To focus a sextant's telescope, the eye lens slides in this tube and must stay where it is left. Count from a step inside the telescope's body: in front of it the bore is 18 mm, behind it 16 mm for 12.5 mm, where the body ends. The tube goes in from the front. It must travel 8 mm, 6 of them outward from the setting in which the eye cap's front edge is 14.5 mm behind the step. The lens is 12 mm across and 3.18 mm thick at its rim. The cap screws on with M15 x 0.5, and its floor is 3.5 mm behind its front edge. A rubber ring, 16 x 1 mm, gives the friction. Salt spray; 300 a year.

Both guiding diameters must share one axis, so the tube is turned from brass in one chucking. It is blackened rather than painted, because blackening adds nothing to a sliding fit and dulls the 11 mm bore.

The main barrel, 15.95 mm, slides in the 16 mm bore. At the inner end a 5 mm long collar of 17.9 mm runs in the 18 mm bore; it meets the step after 6 mm outward, so the tube cannot be pulled out. The ring's groove, 16.4 mm across, leaves 0.8 mm for a 1 mm section, and that squeeze holds the focus.

The lens seat is 12.1 mm wide and 2.9 mm deep, so the rim stands 0.28 mm proud and the cap tightens on the glass.

The tube can spin in the body, which would make the cap hard to tighten. A slot 2 mm wide and 1 mm deep across the inner end takes a flat key from the front.

The model, in OpenSCAD:

```openscad
/* Draw tube. A flat key, put in from the objective's end, holds it by its slots while the eye cap is screwed tight.
   The step in the body is at z = 96, and z points to the eye. */

$fn = 96;
eps = 0.01;

FINE_RELIEF = 1.1;  // run-out of threads of 0.5 pitch
SCOPE_END = 115;
CAP_L = 4.5;
CAP_THREAD = [15, 0.5];
LENS_GAP = 0.3;  // left between the tube's end and the cap's floor, so that the cap screws down on the lens
EYE_D = 12;

// draw tube and its friction ring
BARREL_D = 18;
DRAW_D = 16;
DRAW_BORE = 11;
DRAW_STOP = 96;
PISTON_L = 5;
FOCUS = 6;
RING_GROOVE = [16.4, 1.5];
RING_LAND = 2;
KEY_SLOT = [2, 1];  // across the draw tube's inner end: width and depth
DRAW_START = DRAW_STOP - FOCUS - PISTON_L;
CAP_FLOOR = SCOPE_END - 1;
DRAW_END = CAP_FLOOR - LENS_GAP;

// A turned piece from the [diameter, z] corners of its half section.
module turned(outline) {
    rotate_extrude()
        polygon([for (p = outline) [p[0] / 2, p[1]]]);
}

CAP_START = SCOPE_END - CAP_L;
EYE_SEAT = CAP_FLOOR - 3.2;
RING_X = DRAW_START + RING_LAND + RING_GROOVE[1] / 2;
DRAW = [
    [CAP_THREAD[0] - 0.7, DRAW_END],
    [CAP_THREAD[0], DRAW_END - 0.35],
    [CAP_THREAD[0], CAP_START],
    [CAP_THREAD[0] - 0.8, CAP_START],
    [CAP_THREAD[0] - 0.8, CAP_START - FINE_RELIEF],
    [DRAW_D - 0.05, CAP_START - FINE_RELIEF],
    [DRAW_D - 0.05, DRAW_START + PISTON_L],
    [BARREL_D - 0.1, DRAW_START + PISTON_L],
    [BARREL_D - 0.1, RING_X + RING_GROOVE[1] / 2],
    [RING_GROOVE[0], RING_X + RING_GROOVE[1] / 2],
    [RING_GROOVE[0], RING_X - RING_GROOVE[1] / 2],
    [BARREL_D - 0.1, RING_X - RING_GROOVE[1] / 2],
    [BARREL_D - 0.1, DRAW_START]
];
DRAW_INSIDE = [
    [DRAW_BORE, DRAW_START],
    [DRAW_BORE, EYE_SEAT],
    [EYE_D + 0.1, EYE_SEAT],
    [EYE_D + 0.1, DRAW_END]
];

module key() {
    translate([-BARREL_D / 2, -KEY_SLOT[0] / 2, DRAW_START - eps])
        cube([BARREL_D, KEY_SLOT[0], KEY_SLOT[1] + eps]);
}

module tube() {
    difference() {
        turned(concat(DRAW, DRAW_INSIDE));
        key();
    }
}

tube();
```
